This part shuts the top of a heat-pipe column, 50,000 times a year, and holds the small tube through which the column is filled. Taking the column's rim as zero and counting downwards, the mouth is 23.3 mm across to 3.8 mm, then narrows at 20° to the axis to a 22.6 mm bore, and a porous lining with a 21.4 mm opening begins at 9 mm. The 2.5 mm tube rises on the axis, starts to bend at 7.3 mm and ends lying level at 2.3 mm, reaching 9.6 mm from the axis, all to be buried in resin up to the rim; the joints are made in a furnace at 820 °C in gas containing hydrogen, and the column later sees vacuum and, briefly, 12 bar.

The bent tube needs a hollow, and the pressure wants anything but a flat disc. At 12 bar a flat 0.8 mm disc would see 0.75 x 1.2 x 10.75² / 0.8² = 160 MPa, far too much for copper softened in the furnace.

A cone dished into the column answers both. It slopes at 30° to a flat 5.7 mm across, 9.1 mm below the rim, and carries pressure mostly along its wall.

The straight rim is 3.5 mm high and 23.1 mm across, which leaves 0.1 mm a side for braze. At 12 bar the joint carries 500 N over 254 mm², about 2 MPa. The rounded knee below the rim lands on the mouth's taper and sets the depth. A 2.7 mm hole takes the tube.

Oxygen-free strip stands the furnace gas. It is blanked, drawn, restruck to the cone, trimmed and pierced.

The part in FreeCAD (millimetres):

```python
"""End cap. A cone, stiff against the pressure, with a rim that is brazed in the shell's mouth."""

import math
import FreeCAD as App
import Part
from FreeCAD import Vector

GAP = 0.1  # a side, for solder and braze
PLUG_D, CAP_T = 21.5, 0.8
CAP_RIM, CAP_R, CAP_SLOPE, CAP_FLAT_D = 3.5, 2.4, 30, 7
TUBE_D = 2.5
CAP_HOLE_D = TUBE_D + 2 * GAP
KNEE_DEPTH = CAP_RIM + CAP_R * math.tan(math.radians(90 - CAP_SLOPE) / 2)
RECESS_DEPTH = KNEE_DEPTH + (PLUG_D - CAP_FLAT_D) / 2 * math.tan(math.radians(CAP_SLOPE))


def arc_point(centre, radius, angle):
    """The point on an arc in the XZ plane, at an angle below the x axis."""
    a = math.radians(angle)
    return centre + Vector(radius * math.cos(a), 0, -radius * math.sin(a))


def recess(wall=0):
    """The funnel inside the end cap, down from the rim at z = 0, grown by wall."""
    # The bends keep their centres as the wall grows
    radius = CAP_R + wall
    knee = Vector(PLUG_D / 2 - CAP_R, 0, -CAP_RIM)
    floor = Vector(CAP_FLAT_D / 2 - CAP_R * math.tan(math.radians(CAP_SLOPE) / 2), 0, -RECESS_DEPTH + CAP_R)
    steep = 90 - CAP_SLOPE
    k1, k2, k3 = [arc_point(knee, radius, a) for a in (0, steep / 2, steep)]
    f1, f2, f3 = [arc_point(floor, radius, a) for a in (steep, (steep + 90) / 2, 90)]
    top = Vector(0, 0, 0)
    bottom = Vector(0, 0, f3.z)
    rim = Vector(k1.x, 0, 0)
    section = Part.Wire([
        Part.LineSegment(top, bottom).toShape(),
        Part.LineSegment(bottom, f3).toShape(),
        Part.Arc(f3, f2, f1).toShape(),
        Part.LineSegment(f1, k3).toShape(),
        Part.Arc(k3, k2, k1).toShape(),
        Part.LineSegment(k1, rim).toShape(),
        Part.LineSegment(rim, top).toShape(),
    ])
    return Part.Face(section).revolve(Vector(0, 0, 0), Vector(0, 0, 1), 360)


cap = recess(CAP_T).cut(recess())
hole = Part.makeCylinder(CAP_HOLE_D / 2, RECESS_DEPTH + CAP_T + 2, Vector(0, 0, -RECESS_DEPTH - CAP_T - 1))
cap = cap.cut(hole)

result = cap
Part.show(result)
```
